- The robot's plastic cover is screwed at the rear to a slim aluminium tongue on each side. This part props that tongue against the paint bay's wall.
- Datum: robot's centreline and the ground; y counts rearward from the tongue's root.
- Tongue: 4 mm thick, from 250 to 280 mm high, fixed only at its root. The cover's screw is at y 169.
- Prop position: middle at y 128.
- Bay wall: upright outer face at x 100. Tongue: inner face at x 290.8 at its lower edge, leaning inward by 3° as it rises.
- Somebody leaning on the cover puts 100 N sideways on the screw, in or out.
- 2,000 a year, alike for left and right. Outdoors.

Without a prop, 100 N at 169 mm bends the tongue with 17 N m. Its 30 x 4 mm section then sees 211 MPa, more than 5052-H32 yields at. With a prop 41 mm from the screw that falls to 51 MPa, and the prop itself carries about 150 N, as push or pull.

A flat strip is enough for that. I cut it by laser from 4 mm 5052, 20 mm high and about 190 mm long. Taken as hinged at both ends it would buckle near 2 kN.

One end is square for the bay wall. The other is cut at 3° to meet the leaning tongue over its full height, so the weld has no gap to bridge. The top edge sits 1 mm under the tongue's. The piece is flat, so turning it over makes the other hand. It is powder coated after welding.

CAD program (CadQuery, mm):

```python
"""Tail strut. Props the tub's tongue, which carries the shell's rear screw, against the bay.

Drawn lying flat: x runs from the robot's centreline, y is the height above the ground, and z is the strip's thickness, which lies along the robot.
"""

import math
import cadquery as cq

SHELL_T = 3
RIM_X = 298
RIM_Z = 249
DRAFT = 3
BAY_X = 97
BAY_T = 3
TUB_T = 4
TONGUE_Z = (250, 280)
STRUT_H = 20


def tan(degrees):
    return math.tan(math.radians(degrees))


def skirt_x(z):
    return RIM_X - (z - RIM_Z) * tan(DRAFT)


SKIRT_BACK = SHELL_T + 0.1  # from the skirt's face to the tub's flange

inset = (SKIRT_BACK + TUB_T) / math.cos(math.radians(DRAFT))
top, low = TONGUE_Z[1] - 1, TONGUE_Z[1] - 1 - STRUT_H
strut = (
    cq.Workplane("XY")
    .polyline([(BAY_X + BAY_T, low), (skirt_x(low) - inset, low), (skirt_x(top) - inset, top), (BAY_X + BAY_T, top)])
    .close()
    .extrude(TUB_T)
)

result = strut
```
